- One sheet of the stator of a small motor with 12 teeth and 14 magnet poles.
- Twelve sheets make a stack 4.2 mm high; 96,000 sheets a year.
- Outside: magnet faces turn on a 22.5 mm circle, with a gap of 0.25 mm to the teeth.
- Inside: the stack is bonded on a tube of 9.96 mm.
- Teeth must line up through the stack while it is bonded on a mandrel.
- Each tooth takes 12 turns of wire, 0.41 mm over the enamel, laid from outside through the slot's mouth. The slots are first coated 0.15 mm thick.
- Peak flux in a tooth is about 13.6 µWb, and it alternates at up to 2,100 Hz.
- The winding may reach 155 °C.

Twelve sheets in 4.2 mm means 0.35 mm stock, and M270-35A is a low-loss grade of that thickness, which matters at 2,100 Hz. Stamping suits 96,000 a year.

The flux sets the iron. A tooth 1.8 mm wide works at 13.6 / (1.8 × 4.2) = 1.8 T, close to saturation, so it can't be thinner. The yoke carries half of that flux in 1.2 mm, at about 1.35 T. The rest is slot: 24 wires make 2.65 mm² of copper and fill about a third of the coated area.

The slot mouth is 1.5 mm, or 1.2 mm after coating, which passes the wire with room. Tooth tips taper to 0.7 mm at the mouth, twice the sheet's thickness, so the punch can cut them. A notch 1.2 mm wide and 0.5 mm deep in the 10 mm bore keys the sheets on the mandrel. It lies under a tooth, where the yoke has iron to spare.

The model, in CadQuery:

```python
"""Lamination."""

import math
import cadquery as cq

STATOR_D, STATOR_BORE, YOKE_D, TEETH, TOOTH_W, TOOTH_END, SLOT_MOUTH = 22, 10, 12.4, 12, 1.8, 9.6, 1.5
TIP_END = 10.1  # a tooth's tips taper from their root to the slot's mouth
LAMINATION_T = 0.35
STACK_KEY_W, STACK_KEY_END = 1.2, 5.5  # a notch in the bore lines the teeth up on the stacking mandrel


def both_sides(half):
    return half + [(x, -y) for x, y in reversed(half)]


def stator_slot():
    """The slot whose middle lies on +x, running out past the rim."""
    a = math.pi / TEETH
    flank = lambda along, across: (along * math.cos(a) + across * math.sin(a), along * math.sin(a) - across * math.cos(a))
    tip = (TIP_END * math.sin(a) - SLOT_MOUTH / 2) / math.cos(a)
    corners = both_sides([flank(YOKE_D / 2, TOOTH_W / 2), flank(TOOTH_END, TOOTH_W / 2), flank(TIP_END, tip), (STATOR_D / 2 + 0.5, SLOT_MOUTH / 2)])
    return (
        cq.Workplane("XY")
        .polyline(corners)
        .close()
        .extrude(LAMINATION_T)
        .edges("|Z")
        .filter(lambda e: e.Center().x < TOOTH_END)
        .fillet(0.3)
    )


def stator_bore():
    """The bore with its key notch, which lies under a tooth."""
    notch = (
        cq.Workplane("XY")
        .rect(2, STACK_KEY_W)
        .extrude(LAMINATION_T)
        .edges("|Z")
        .fillet(0.3)
        .translate((STACK_KEY_END - 1, 0, 0))
        .rotate((0, 0, 0), (0, 0, 1), 180 / TEETH)
    )
    return cq.Workplane("XY").circle(STATOR_BORE / 2).extrude(LAMINATION_T).union(notch)


def stator_teeth():
    """The stator without its bore."""
    slot = stator_slot().val()
    slots = cq.Workplane("XY").polarArray(0, 0, 360, TEETH).eachpoint(lambda loc: slot.moved(loc))
    return cq.Workplane("XY").circle(STATOR_D / 2).extrude(LAMINATION_T).cut(slots)


lamination = stator_teeth().cut(stator_bore())

result = lamination
```
